In a dancing toy robot the left leg's swing has to drive two other things: a rocker that moves the right leg the other way, and a link up to the left arm. The crank that does this is yours.

Datum is the hip axis, with x measured outward from the robot's middle. The thigh ends in a 12 mm stub with flats 9 mm apart, above and below. Draft takes 0.2 mm off both sizes toward its end face, which is at x = 9 mm. The crank slides on from there and turns with it, ±18°.

The acetal rocker has an open slot 7.3 mm wide, 16 mm above the axis at x = 11 mm. The acetal arm link is 2.5 mm thick with a 4.8 mm eye and starts at x = 15 mm. Its pivot is 14 mm from the axis, behind it and 18° above the horizontal. A 2.2 mm screw with a 10 mm washer holds it.

The link pushes or pulls with up to 14 N when a child turns the arm. 100,000 a year, greased once.

Both neighbours that rub on the crank are acetal, so I mould it in PA6. Unlike plastics run quietly together and wear less.

As the crank swings, its upper end sinks by 16 × (1 − cos 18°) = 0.8 mm while the rocker turns in a flat plane. A plain pin would jam at an angle, so the arm ends in a 7 mm ball that can roll and slide in the slot. The mould parts through the ball, and a 3 mm core thins it.

A 17 mm hub, 8.5 mm long, slides over the stub. Between its flats the bore narrows from 9.2 to 9 mm, with a lead-in at the wide end. The stub narrows alike, from 9 to 8.8 mm, so 0.2 mm of play stays all along: the flats carry the turning, but the crank can rock about 1.5° each way, which is 0.4 mm at the ball.

The plate is 4 mm thick. The arm to the link is 7 mm wide, and at the hub's edge 14 N × 5.5 mm bends it with about 2 MPa. A 4.6 mm pin carries the link and stands 0.2 mm past it, so the washer leaves it free.

The model, in FreeCAD:

```python
"""Hip crank left. About the hip axis, keyed on the thigh's stub: a ball for the rocker, a pin for the arm link."""

import math

import FreeCAD as App
import Part
from FreeCAD import Vector

DRAFT, PIN_DRAFT = 1.0, 0.6
SMALL_PILOT = 1.75
LEAD_IN = 0.6
STUB_D, STUB_FLATS, STUB_END = 12, 9, 9
CRANK_T = 4
CRANK_R = 14
CRANK_HUB_D = 17
ROCKER_ARM = 16
BALL_D = 7
LINK_T, LINK_PIN_D, LINK_LOW_X, LINK_TILT = 2.5, 4.6, 15, 18
SIDE = Vector(1, 0, 0)


def sin(a):
    return math.sin(math.radians(a))


def cos(a):
    return math.cos(math.radians(a))


def tan(a):
    return math.tan(math.radians(a))


def polar(r, a, about=(0, 0)):
    return about[0] + r * cos(a), about[1] + r * sin(a)


def symmetric(half):
    """A whole outline from its right half."""
    return [*half, *((-u, v) for u, v in reversed(half) if u)]


def outline(corners, level):
    """A closed wire through corners (y, z) at x = level."""
    points = [Vector(level, *c) for c in corners]
    return Part.makePolygon(points + points[:1])


def post(spot, d, start, end, draft=PIN_DRAFT):
    """A round post or hole, d across at level start, narrowing by the draft toward level end."""
    foot, way = Vector(start, *spot), SIDE * (end - start)
    length = abs(end - start)
    if draft:
        return Part.makeCone(d / 2, d / 2 - length * tan(draft), length, foot, way)
    return Part.makeCylinder(d / 2, length, foot, way)


def flatted(d, flats, start, end, draft):
    """A round with two flats, which face along z."""
    wires = []
    for level in (start, end):
        inset = abs(level - start) * tan(draft)
        u, v = d - inset, flats / 2 - inset
        wires.append(outline([(-u, -v), (u, -v), (u, v), (-u, v)], level))
    return post((0, 0), d, start, end, draft).common(Part.makeLoft(wires, True, True))


ROCKER_HALF = STUB_END + CRANK_T / 2

pin, out, hub_end = polar(CRANK_R, LINK_TILT), STUB_END + CRANK_T, STUB_END + 8.5

hub = post((0, 0), CRANK_HUB_D, STUB_END, out, 0)
arm = Part.Face(outline(symmetric([(5, 6), (2.3, ROCKER_ARM - 2.8), (2.3, ROCKER_ARM)]), STUB_END)).extrude(SIDE * CRANK_T)

# the link arm, 7 wide, round about the pin
a, b, tip, c, d = [
    Vector(STUB_END, *p)
    for p in (
        polar(3.5, LINK_TILT - 90),
        polar(3.5, LINK_TILT - 90, pin),
        polar(3.5, LINK_TILT, pin),
        polar(3.5, LINK_TILT + 90, pin),
        polar(3.5, LINK_TILT + 90),
    )
]
link_edges = [
    Part.LineSegment(a, b).toShape(),
    Part.Arc(b, tip, c).toShape(),
    Part.LineSegment(c, d).toShape(),
    Part.LineSegment(d, a).toShape(),
]
link_arm = Part.Face(Part.Wire(link_edges)).extrude(SIDE * CRANK_T)
crank = hub.multiFuse([arm, link_arm]).removeSplitter()

ball = Part.makeSphere(BALL_D / 2, Vector(ROCKER_HALF, 0, ROCKER_ARM), SIDE)
crank = crank.fuse(ball).removeSplitter()
crank = crank.multiFuse([
    post((0, 0), CRANK_HUB_D - 0.2, out, hub_end, DRAFT),
    post(pin, 6.6, out, LINK_LOW_X - 0.1, DRAFT),
    post(pin, LINK_PIN_D, out, LINK_LOW_X + LINK_T + 0.2, 0),
]).removeSplitter()

pin_end = LINK_LOW_X + LINK_T + 0.2
crank = crank.cut(flatted(STUB_D + 0.2, STUB_FLATS + 0.2, hub_end + 0.5, STUB_END - 1, PIN_DRAFT))
crank = crank.cut(post(pin, SMALL_PILOT + 0.1, pin_end + 0.5, pin_end - 9.5))
crank = crank.cut(flatted(STUB_D + 0.4 + 2 * LEAD_IN, STUB_FLATS + 0.4 + 2 * LEAD_IN, hub_end + 0.1, hub_end - LEAD_IN - 0.3, 45))
crank = crank.cut(post((0, ROCKER_ARM), 3, ROCKER_HALF + BALL_D, ROCKER_HALF + 0.5, 2))  # cores the ball

result = crank.removeSplitter()
Part.show(result)
```
